The drive wheel of a hospital cart has a solid polyurethane tyre that slips on from the inner side. This part closes that side and keeps the tyre on.

- The aluminium rim ends in a flat annulus, from 64 to 73 mm radius about the axle. It is thick enough behind for threads.
- The tyre sits at 74 mm radius and, pushed home against the rim's outer flange, stands 1.5 mm beyond the annulus until it is clamped. Its side is flat up to 81 mm radius.
- Outside 30 mm radius, the gearbox stays at least 12 mm inboard of the annulus.
- Turning on the spot pushes the tyre sideways with up to 300 N.
- The tyre must be replaceable.
- 40 pieces a year, used indoors on wet-mopped floors.

The tyre only needs a flat flange, so a laser-cut ring of 3 mm aluminium 5052-H32 is enough, powder-coated against wet floors.

It reaches out to 81 mm radius, so its lip covers 7 mm of the tyre's side. Screwed down flat on the rim, it squeezes away the 1.5 mm by which the tyre stands out, and so stops it creeping round.

Five 4.5 mm holes at 69 mm radius put M4 screws in the middle of the rim's wall. The inner edge is at 61 mm, which leaves 5.75 mm of metal inside the holes.

The tyre pushes the ring away from the rim, so only the screws hold it, 81 mm apart. If the 300 N falls midway between two of them, the ring bends like a bar held at both ends, with 300 x 81 / 8 = 3,040 Nmm. At a hole, 15.5 mm of its width is left, which makes about 130 MPa. 5052-H32 yields at 160 MPa or more, so the ring holds, but with little to spare. Ring and screw heads together stand some 5 mm inboard, well clear of the gearbox. Once the wheel is off its axle, a new tyre needs only a hex key.

The part in CadQuery (millimetres):

```python
"""Rim ring."""

import math
import cadquery as cq

RIM_R = 81
BARREL_R = 64
WINDOWS = 5
WINDOW_START = 42
RING_SCREW_R = 69
RING_T = 3


def polar(r, degrees, centre=(0, 0)):
    return centre[0] + r * math.cos(math.radians(degrees)), centre[1] + r * math.sin(math.radians(degrees))


RING_SCREWS = [polar(RING_SCREW_R, WINDOW_START + (k + 0.5) * 360 / WINDOWS) for k in range(WINDOWS)]

# The inner flange, which clamps the tyre
ring = (
    cq.Workplane("XY")
    .circle(RIM_R)
    .circle(BARREL_R - 3)
    .extrude(RING_T)
    .cut(cq.Workplane("XY").pushPoints(RING_SCREWS).circle(4.5 / 2).extrude(RING_T))
)

result = ring
```
